- The bat of a toy baseball figure. It is swung at about 42 rad/s in play and strikes a hollow ball of up to 5 g.
- A child turns it about its own length to aim low or high. It must never fly out, nor come out under a 90 N pull.
- Datum: the outer face of the figure's hands, on the bat's axis; depths go into the hands.
- Holes: 18 mm at the face, and 17.2 mm in a rib from 28.1 to 29.9 mm deep.
- Behind the rib: a stiff fork, put in from the side after the bat, reaching 36.1 mm deep. Its last 2 mm has a 13.9 mm gap; before that the gap is 16.4 mm.
- An O-ring 13 × 2 sits on the bat inside the wider gap and gives the friction.
- Outside the hands: 170 mm at most, for the carton.
- 200,000 a year, cheap, posted singly.

A hollow bat of about 23 g is more than four times the ball's mass. So far out from the figure's waist, about which it swings, it still carries about 0.4 J at 42 rad/s. That is more than half of what must be stopped after each swing, so it should get no heavier. HDPE is blown with a 1.2 mm wall, and it dents rather than cracks in the post. The blade is 50 × 27 mm and about 85 mm long. It tapers to a 19 mm neck, and the tip is 147 mm out.

The wall of a blown part varies inside, so every fit is on the outside, which the mould sets. The shank is 17.5 mm in the first hole and 16.7 mm in the second, with 0.5 mm of play in each.

A groove 6.5 mm wide and 13.3 mm at its root takes the O-ring, slightly stretched, and the fork. Behind it a 16.7 mm flange overlaps the fork's 13.9 mm gap by 1.4 mm a side. Nothing has to snap or flex. The shank's end stays open, since the bat is blown through it.

CAD program (FreeCAD, mm):

```python
"""Bat. Origin on its axis, 0.9 mm outside the face of the hands; the tip points to -X, and the shank runs into the hands toward +X.

The keeper is the fork behind the rib.
"""

import math
import FreeCAD as App
import Part
from FreeCAD import Vector

WALL = 1.8
DRAFT = 2.0
LEAD_IN = 0.3
HAND_X = -57
FINGER = 7.25
FINGERS = 4
BAT_GAP = 0.9
BAT_L = 146.5
BLADE_H = 50
BLADE_T = 27
BLADE_R = 7.5
TIP_R = 6
RIDGE_R = 10
BAT_TAPER = [  # length, height, thickness, corner radius
    (0, 19, 19, 9), (8, 20.2, 19.8, 9.3), (16, 22.4, 21, 9.6), (24, 25.6, 22.4, 9.6), (32, 29.8, 23.8, 9.2),
    (40, 35.4, 25.2, 8.6), (48, 42.6, 26.3, 8), (55, 48.4, 26.9, 7.6), (62, BLADE_H, BLADE_T, BLADE_R),
]
BAT_WALL = 1.2  # the parison's wall is programmed to keep it even; no fit depends on it
EYE_D, SHANK_PLAY, SHANK_STEP, SHANK_L = 18, 0.5, (16, 24), 41
GRIP_D = 17.2
GRIP_X = HAND_X + FINGERS * FINGER
BAT_X = HAND_X - BAT_GAP
KEEPER_X = GRIP_X + WALL / 2
KEEPER_L = 6.2
KEEPER_PLAY = 0.3
RING_BORE = 13
SHANK_ROOT_D = RING_BORE + 0.3  # the ring is stretched onto it


def lean(depth, angle=DRAFT):
    """What a drafted face gains over a depth."""
    return depth * math.tan(math.radians(angle))


def rounded_polygon(points, radii):
    """Closed wire through the points, with an arc at each corner."""
    arcs = []
    for i, (point, radius) in enumerate(zip(points, radii)):
        a = (points[i - 1] - point).normalize()
        b = (points[(i + 1) % len(points)] - point).normalize()
        half = a.getAngle(b) / 2
        setback = radius / math.tan(half)
        middle = point + (a + b).normalize() * (radius / math.sin(half) - radius)
        arcs.append((point + a * setback, middle, point + b * setback))
    edges = []
    for i, arc in enumerate(arcs):
        edges.append(Part.Arc(*arc).toShape())
        edges.append(Part.LineSegment(arc[2], arcs[(i + 1) % len(arcs)][0]).toShape())
    return Part.Wire(edges)


def blade_section(length, height, thickness, corner, inset):
    z, y = height / 2 - inset, thickness / 2 - inset
    points = [(0, -z), (y, lean(y) - z), (y, z - lean(y)), (0, z), (-y, z - lean(y)), (-y, lean(y) - z)]
    ridge, side = RIDGE_R - inset, corner - inset
    return rounded_polygon([Vector(-length, *point) for point in points], [ridge, side, side, ridge, side, side])


def bat_body(inset, past=0.0):
    """Blade, taper and shank as one solid. A wide groove takes the ring and the keeper, and leaves a flange at the shank's end."""
    shank, grip = ((d - SHANK_PLAY) / 2 - inset for d in (EYE_D, GRIP_D))
    near, far = KEEPER_X - BAT_X - inset, KEEPER_X + KEEPER_L + KEEPER_PLAY - BAT_X + inset
    root, nose = SHANK_ROOT_D / 2 - inset, grip - 2 * LEAD_IN
    rows = [(max(length, inset), *rest) for length, *rest in BAT_TAPER]

    taper = Part.makeLoft([blade_section(*row, inset) for row in rows], True, False, False, 8)

    tip_x = inset - BAT_L
    blade = Part.Face(blade_section(*rows[-1], inset)).extrude(Vector(tip_x + rows[-1][0], 0, 0))
    blade = blade.makeFillet(TIP_R - inset, [e for e in blade.Edges if e.CenterOfMass.x < tip_x + 0.01])

    profile = [(-inset, 0), (-inset, shank), (SHANK_STEP[0], shank), (SHANK_STEP[1], grip), (near, grip), (near + 2 * LEAD_IN, root),
               (far, root), (far, grip), (SHANK_L - 1, grip), (SHANK_L, nose), *([(SHANK_L + past, nose)] if past else []), (SHANK_L + past, 0),
               (-inset, 0)]
    face = Part.Face(Part.makePolygon([Vector(x, y, 0) for x, y in profile]))
    stem = face.revolve(Vector(0, 0, 0), Vector(1, 0, 0), 360)

    return taper.fuse(blade).fuse(stem)


result = bat_body(0).cut(bat_body(BAT_WALL, past=1))
Part.show(result)
```
